- Carries the thumb's push down through a pipette's hollow volume screw, and lets the push button turn that screw.
- Datum: the lower face of a plug in the screw's head, which stops the rod's upward travel. All heights are with the rod up.
- Plug: 2.6 mm hole, z = 0 to 11.
- Screw: hexagonal hole, 3.1 mm across flats, z = -16 to -8; round bores of 4.8 mm below it and 5.3 mm above.
- Push button: socket from z = 27.5 to 35.5, 2.55 mm across with flats 1.85 mm apart; its top 2.5 mm grips the rod, 2.4 mm across with flats 1.8 mm apart.
- Plunger foot, plastic: top face at z = -55.5, with a hole 2.4 mm across and 6 mm deep.
- Travel: up to 12.75 mm down; the screw must stay coupled throughout.
- Loads: 35 N from the thumb, anywhere on a 21 mm button; 55 N upward when the button is pulled off (estimate).
- Steam at 121 °C; 5,000 a year.

The rod must slide in the screw yet turn it, so it starts as 3 mm hexagon bar and keeps that section for 55.5 mm. At full travel 3.3 mm of hexagon is still in the screw's hole.

Above, the bar is turned to 2.5 mm to pass the plug. The step left there is the upper stop. It bears on 2.5 mm², so the 55 N pull gives 55 / 2.5 = 22 MPa. A similar step at the lower end sits on the foot, so the thumb's force does not drive the 6 mm spigot deeper into the plastic.

The top 8 mm has two milled flats, 1.8 mm apart, by which the button turns the rod.

A push on the button's rim is the hardest case: 35 × 10.5 = 368 N mm. Where the flats begin, the section modulus is 1.1 mm³, which gives about 330 MPa. Annealed 303 would bend, so the bar is cold drawn. Stainless also resists the steam.

The part in FreeCAD (millimetres):

```python
"""Plunger rod. z = 0 is its lower end; the brief's datum is at z = 61.5."""

import math

import FreeCAD as App
import Part
from FreeCAD import Vector

ROD_D = 2.5
ROD_AF = 3
ROD_LENGTH = 97
ROD_NECK = 35.5
ROD_SPIGOT = 6
ROD_GRIP = 8
ROD_FLATS = 1.8


def facets(across, z, sides=6):
    radius = across / 2 / math.cos(math.pi / sides)
    angles = [2 * math.pi * i / sides for i in range(sides)]
    points = [Vector(radius * math.cos(a), radius * math.sin(a), z) for a in angles]
    return Part.Face(Part.makePolygon(points + points[:1]))


rod = Part.makeCylinder(ROD_D / 2, ROD_LENGTH)
rod = rod.makeChamfer(0.3, [e for e in rod.Edges if isinstance(e.Curve, Part.Circle)])
grip = facets(ROD_AF, ROD_SPIGOT).extrude(Vector(0, 0, ROD_LENGTH - ROD_NECK - ROD_SPIGOT))
rod = rod.fuse(grip).removeSplitter()

# flats by which the button turns it
flat = Part.makeBox(2 * ROD_D, ROD_D - ROD_FLATS / 2, ROD_GRIP,
                    Vector(-ROD_D, ROD_FLATS / 2, ROD_LENGTH - ROD_GRIP))
for angle in (0, 180):
    rod = rod.cut(flat.rotated(Vector(0, 0, 0), Vector(0, 0, 1), angle))

result = rod
Part.show(result)
```
